- Closes the gap between a mower's steered front-wheel arm and the fixed collar above it, so that grass and string don't wind round the kingpin.
- Datum: the kingpin's axis, z = 0 on the arm's top face, the arm's leg toward -y.
- Arm: 5 mm plate, 48 wide where it runs out toward -y; two 3.4 mm holes at x ±20, y 0, for 2.9 mm screws from below.
- Collar: 71 mm across, underside at z 9. A bush flange of 23 mm hangs from it to z 8.
- A 3.5 mm cable lies along the arm's middle, its centre about 2 mm above it, from the -y side to the kingpin.
- Motion: turns 90° each way with the arm, and drops 5 mm with it when the wheel is lifted.
- No load. Mud and wet. 6,000 a year.

With no load and constant mud, a thin PP moulding is enough: a shallow cap, open below, that turns with the arm.

Its top lies at z 8, which leaves 1 mm to the collar. That turns freely and is still too narrow for much grass. The hole in it is 25 mm across, clear of the 23 mm bush flange. The lip is 70 mm across, just inside the collar's edge, and the skirt below it is 67 mm with twelve small ribs outside.

The skirt reaches down to the arm's underside, so it hides the plate's edge. Where the arm runs out, a notch 49 mm wide lets it through, and a second one, 8 mm wide above that, clears the cable. Two bosses stand on the arm at x ±20, cored 2.3 mm for the screws. The cores run right through, since there are only 8 mm to hold a thread.

CAD program (OpenSCAD, mm):

```openscad
// Turn ring. Turns with the wheel, under the collar. Here z = 0 is the ground; the arm's top face, the brief's z = 0, lies at z = 128.

$fn = 192;
eps = 0.01;

RIB_DRAFT = 0.6;
SCREW = 2.9;
PILOT = 2.3;  // cored hole for a thread-forming screw
COLLAR_FOOT = 137;
ARM_T = 5;
ARM_TOP = 128;
ARM_HALF = 24;
TURN_RING_D = 67;
TURN_RING_SCREWS = [[-20, 0], [20, 0]];

r = TURN_RING_D / 2;
top = COLLAR_FOOT - 1;
foot = ARM_TOP - ARM_T;

function rise(run, angle) = run * tan(angle);

// Full size at z0, drawn up or down to z1 and leaning in by the draft on its way.
module block(x0, x1, y0, y1, z0, z1, draft = 0) {
    size = [x1 - x0, y1 - y0];
    h = abs(z1 - z0);
    lean = 2 * rise(h, draft);
    translate([(x0 + x1) / 2, (y0 + y1) / 2, z0])
        mirror([0, 0, z1 < z0 ? 1 : 0])
            linear_extrude(h, scale = [1 - lean / size[0], 1 - lean / size[1]])
                square(size, center = true);
}

// Round, d across at z0, and growing by the draft toward z1.
module post(d, spot, z0, z1, draft = 0) {
    translate([spot[0], spot[1], z0])
        cylinder(h = z1 - z0, r1 = d / 2, r2 = d / 2 + rise(z1 - z0, draft));
}

module boss(screw, spot, tip, root) {
    post(round(2 * screw + 0.5), spot, tip, root, RIB_DRAFT);
}

module pilot(spot, mouth, floor) {
    post(PILOT, spot, mouth - eps, floor + eps, -RIB_DRAFT);
}

module turn_ring_notches() {
    block(-ARM_HALF - 0.5, ARM_HALF + 0.5, -45, -15, ARM_TOP - 8, ARM_TOP + 0.2, 1);
    block(-4, 4, -45, -22, ARM_TOP - 8, ARM_TOP + 5, 1);
}

difference() {
    union() {
        rotate_extrude()
            polygon([
                [12.5, top], [r + 1.4, top], [r + 1.5, top - 2], [r, top - 2],
                [r - 0.2, foot], [r - 2.2, foot], [r - 2.4, top - 2], [12.6, top - 2]
            ]);
        for (k = [0:11])
            rotate([0, 0, 15 + 30 * k])
                block(r - 1, r + 1.4, -1.4, 1.4, top - 2 + eps, foot, 1);
        for (s = TURN_RING_SCREWS)
            boss(SCREW, s, ARM_TOP, top - 1);
    }
    turn_ring_notches();
    for (s = TURN_RING_SCREWS)
        pilot(s, ARM_TOP, top);
}
```
